This cover closes the gear room of a small steering servo and carries its upright mounting. Datum: centre of the case's underside; x towards the output, z up; mm.

- Lower case: 27 × 12.1, R1.5, seam z 19; its lip measures 25.28 × 10.28. Its stop posts and the wall between them stand inside the cover, 10 wide about x 7.5, up to z 23.1.
- Four 1.4 thread-forming screws from below, 24 × 9.1 apart, tips at z 23.6.
- Output bearing: Ø10 × 2.5, x 7.5, underside z 26.7; inner ring Ø6.9. Up to 143 N sideways. Horn above z 30.1.
- Output wheel: Ø9.6, x 7.5, top z 26.4.
- Pins: Ø1.49, x 1.2, top z 28, 88 N; Ø0.99, x −4.8, top z 25.9. Their gears end at z 26.5 and 23.6 and need 0.1 end play; wheels up to Ø9.8.
- Rubber bushes: Ø4.2 necks, 33 × 5.6 apart, seated at z 21.1 to 22.7.
- A flat for an identity label, 8 along x and 9.8 across.
- Dusty indoor use; 12,000 a year.

The cover sets the upper ends of three gear axes, so I want the bearing and pin seats formed by a single core. A straight-pull mould in PA6-GF30 does that, parting under the ears at z 21.1.

The bearing is pressed in from inside, 0.02 mm tight, against a lip 0.8 mm thick. The lip's 7.1 mm bore clears the turning inner ring and covers the rest from dust. At 143 N the seat sees 143 / (10 × 2.5) = 5.7 MPa. The boss round it keeps about 0.8 mm of wall.

The long pin needs more height than the roof gives, so a small lobe covers it with 0.8 mm of plastic. Both pin seats are 0.01 mm tight, and their bosses limit the gears' rise to 0.1 mm.

The ears are 1.6 mm thick. Their keyholes open to the ends through 3 mm slots, narrower than the bushes' necks, so the bushes push in and stay. The screws reach 4.6 mm into 1.1 mm pilots.

The label's flat measures 10.15 − 2 × 0.09 = 9.97 mm between its rounded edges, so the 9.8 mm label lies flat with 0.08 mm to spare at each side. That is why the rounding of those edges, `CROWN_EDGE`, is only 0.1 mm: 0.4 mm would leave a flat of 9.4 mm, and the label would hang over by 0.2 mm at each side and could lift there.

The model, in CadQuery:

```python
"""Top case."""

import math
import cadquery as cq

LENGTH, WIDTH, CORNER = 27, 12.1, 1.5
DRAFT = 0.5
DECK = 19
FLOOR_WALL = 0.8
INNER_EDGE = 0.3
GEAR_ROOM_LENGTH, GEAR_ROOM_WIDTH, CEILING = 25.3, 10.3, 26.15
EDGE_BLEND = 0.2
SHOULDER, SHOULDER_STEP, SHOULDER_EDGE = 26.8, 0.1, 0.3
CROWN, CROWN_WIDTH, CROWN_SLOPE, CROWN_EDGE, RAMP_FOOT, RAMP_HEAD = 28, 10.4, 6, 0.1, -12.5, -10  # the small edge leaves a flat for the 9.8 wide label
CROWN_POCKET_X, CROWN_POCKET_WIDTH = -9.4, 8.2
BOSS_D, BOSS_TOP, BOSS_LIP = 11.6, 30, 0.8
MOUNT_PITCH = 33
EAR_SPAN, EAR_TOP, EAR_THICK, EAR_CORNER = 36.8, 22.7, 1.6, 1.7
EAR_HOLE, EAR_HOLE_PITCH, EAR_SLOT = 4.2, 5.6, 3
SCREW_D = 1.4
SCREW_PITCH_X, SCREW_PITCH_Y = 24, 9.1
SCREW_PILOT = 1.1
PILOT_DEPTH = 6.8
POST_R, WHEEL_ROOM_D = 1.6, 10.15
FINE_PLAY = 0.01
PRESS, PUSH = 0.02, 0.01  # steel in plastic: the bearings, and the thin pins, which are shut in between two blind seats
END_PLAY, LEAD_IN = 0.1, 0.15
STAGES = [(0.2, 9, 48, 0.7), (0.2, 13, 47, 0.8), (0.2, 12, 48, 1.5), (0.3, 11, 31, 2.7)]
CENTRES = [module * (pinion + wheel) / 2 for module, pinion, wheel, _ in STAGES]
OUTPUT_X = 7.5
PIN_X = OUTPUT_X - CENTRES[3]  # carries the first and the third gear
SECOND_X = PIN_X - CENTRES[2]  # carries the second gear
WHEEL_Z = [18.6, 20.8, 21.9, 23.7]
GEAR_TOP = [WHEEL_Z[2], 23.6, 26.5]
GEAR_BORE = [1.5, 1, 1.5]
PIN_D, SECOND_PIN_D = (bore - FINE_PLAY for bore in GEAR_BORE[:2])
PIN_LENGTH = 10
PIN_Z = 18
PIN_BOSS_D = 2.9
SECOND_PIN_LENGTH, SECOND_PIN_Z = 6, 19.9
THRUST_PAD_D = 2.2
BEARING_D = 10
INNER_RING_D = 6.9
BEARING_WIDTH, RING_RELIEF = 2.5, 0.1
BEARING_Z = BOSS_TOP - BOSS_LIP - BEARING_WIDTH
LIP_BORE = INNER_RING_D + 2 * RING_RELIEF


def level(z, x=0):
    return cq.Workplane("XY", origin=(x, 0, z))


def from_below(x, y, z):
    return cq.Workplane(cq.Plane(origin=(x, y, z), xDir=(1, 0, 0), normal=(0, 0, -1)))


def rounded_rectangle(length, width, corner):
    return cq.Sketch().rect(length, width).vertices().fillet(corner).reset()


def post_places(radius):
    """Middles of four rounded squares, each of which wraps a screw and runs out past its corner."""
    return cq.Workplane("XY").rarray(SCREW_PITCH_X + 2 * radius, SCREW_PITCH_Y + 2 * radius, 2, 2)


def notched_block(length, width, post_r, start, end):
    """A block between two heights, drafted from the first, whose corners give way to the screw posts. Its far end is rounded."""
    lean = (end - start) * math.tan(math.radians(DRAFT))
    post = (
        level(end)
        .rect(4 * post_r + 2 * lean, 4 * post_r + 2 * lean)
        .extrude(start - end, taper=DRAFT)
        .edges("not #Z")
        .fillet(post_r)
        .val()
    )
    posts = post_places(post_r).eachpoint(lambda place: post.moved(place))
    return (
        level(start)
        .rect(length, width)
        .extrude(end - start, taper=DRAFT)
        .cut(posts)
        .edges(">Z")
        .fillet(INNER_EDGE)
    )


ear_under, lip_under = EAR_TOP - EAR_THICK, BOSS_TOP - BOSS_LIP

# Ears, with keyholes that open to the ends
ear_outline = (
    rounded_rectangle(EAR_SPAN, WIDTH, EAR_CORNER)
    .rarray(MOUNT_PITCH, EAR_HOLE_PITCH, 2, 2)
    .circle(EAR_HOLE / 2, mode="s")
    .reset()
    .rarray(MOUNT_PITCH + EAR_HOLE, EAR_HOLE_PITCH, 2, 2)
    .rect(EAR_HOLE, EAR_SLOT, mode="s")
    .reset()
)
case = level(ear_under).placeSketch(ear_outline).extrude(EAR_THICK).edges(">Z").fillet(EDGE_BLEND)

# Skirt and gear cover
skirt = (
    level(ear_under)
    .placeSketch(rounded_rectangle(LENGTH, WIDTH, CORNER))
    .extrude(DECK - ear_under, taper=DRAFT)
)
cover = (
    level(EAR_TOP - EDGE_BLEND)
    .placeSketch(rounded_rectangle(LENGTH - 2 * SHOULDER_STEP, WIDTH - 2 * SHOULDER_STEP, CORNER - SHOULDER_STEP))
    .extrude(SHOULDER - EAR_TOP + EDGE_BLEND, taper=DRAFT)
    .edges(">Z")
    .fillet(SHOULDER_EDGE)
)
case = case.union(skirt).union(cover)

# Crown, with its ramp at the label end and blended edges; its foot is cut off at the shoulder
foot = SHOULDER - FLOOR_WALL
run_out = FLOOR_WALL * (RAMP_HEAD - RAMP_FOOT) / (CROWN - SHOULDER)
slope = math.tan(math.radians(CROWN_SLOPE))
foot_y = CROWN_WIDTH / 2 + FLOOR_WALL * slope
crown_y = foot_y - (CROWN - foot) * slope
ramp = (
    cq.Workplane("XZ")
    .polyline([(-LENGTH, foot), (RAMP_FOOT - run_out, foot), (RAMP_HEAD, CROWN), (-LENGTH, CROWN)])
    .close()
    .extrude(WIDTH, both=True)
)
crown = (
    cq.Workplane("YZ", origin=(OUTPUT_X, 0, 0))
    .polyline([(-foot_y, foot), (foot_y, foot), (crown_y, CROWN), (-crown_y, CROWN)])
    .close()
    .extrude(-LENGTH)
    .cut(ramp)
    .edges(">Z")
    .edges("<X")
    .fillet(CORNER)
    .edges()
    .filter(lambda e: e.Center().z > foot + CROWN_EDGE and e.Center().x < OUTPUT_X - 1 and abs(e.Center().y) > 1)
    .fillet(CROWN_EDGE)
    .cut(level(foot).rect(2 * LENGTH, 2 * WIDTH).extrude(FLOOR_WALL))
)
case = case.union(crown)

# Bearing boss, and a lobe over the gear pin
bearing_boss = (
    level(CEILING, OUTPUT_X)
    .circle(BOSS_D / 2)
    .extrude(BOSS_TOP - CEILING, taper=DRAFT)
    .edges(">Z")
    .fillet(EDGE_BLEND)
)
lobe = level(SHOULDER, PIN_X).circle(PIN_BOSS_D / 2).extrude(PIN_Z + PIN_LENGTH + END_PLAY + FLOOR_WALL - SHOULDER)
case = case.union(bearing_boss).union(lobe)

# Gear room, cored out under the crown
case = case.cut(notched_block(GEAR_ROOM_LENGTH, GEAR_ROOM_WIDTH, POST_R, DECK, CEILING))
crown_pocket = (
    level(CEILING, (OUTPUT_X + CROWN_POCKET_X) / 2)
    .placeSketch(rounded_rectangle(OUTPUT_X - CROWN_POCKET_X, CROWN_POCKET_WIDTH, CORNER))
    .extrude(BEARING_Z - CEILING, taper=CROWN_SLOPE)
)
case = case.cut(crown_pocket)

# Room of the output gear, and the bearing's seat: it is pressed in from inside, up to a lip that touches its outer ring only
mouth, seat, lead = WHEEL_ROOM_D / 2, (BEARING_D - PRESS) / 2, BEARING_Z - LEAD_IN
output_room = (
    cq.Workplane("XZ", origin=(OUTPUT_X, 0, 0))
    .polyline([
        (0, DECK),
        (mouth, DECK),
        (mouth - (lead - DECK) * math.tan(math.radians(DRAFT)), lead),
        (seat, BEARING_Z + LEAD_IN),
        (seat, lip_under),
        (LIP_BORE / 2, lip_under),
        (LIP_BORE / 2, BOSS_TOP),
        (0, BOSS_TOP),
    ])
    .close()
    .revolve(360, (0, 0, 0), (0, 1, 0))
)
case = case.cut(output_room)

# Thrust bosses of the third and the second gear, with seats that are a push fit on the pins
for x, boss, top, pin, pin_top in (
    (PIN_X, THRUST_PAD_D, GEAR_TOP[2], PIN_D, PIN_Z + PIN_LENGTH),
    (SECOND_X, PIN_BOSS_D, GEAR_TOP[1], SECOND_PIN_D, SECOND_PIN_Z + SECOND_PIN_LENGTH),
):
    height = BEARING_Z - top
    thrust_boss = cq.Solid.makeCone(boss / 2, boss / 2 + height * slope, height, pnt=cq.Vector(x, 0, top + END_PLAY))
    case = (
        case.union(cq.Workplane(obj=thrust_boss))
        .copyWorkplane(from_below(x, 0, top + END_PLAY))
        .pushPoints([(0, 0)])
        .cskHole(pin - PUSH, pin + 2 * LEAD_IN, 82, depth=pin_top - top)
    )

# Pilots of the case screws
case = (
    case.copyWorkplane(from_below(0, 0, DECK))
    .rarray(SCREW_PITCH_X, SCREW_PITCH_Y, 2, 2)
    .cskHole(SCREW_PILOT, SCREW_D, 60, depth=PILOT_DEPTH)
)

result = case
```
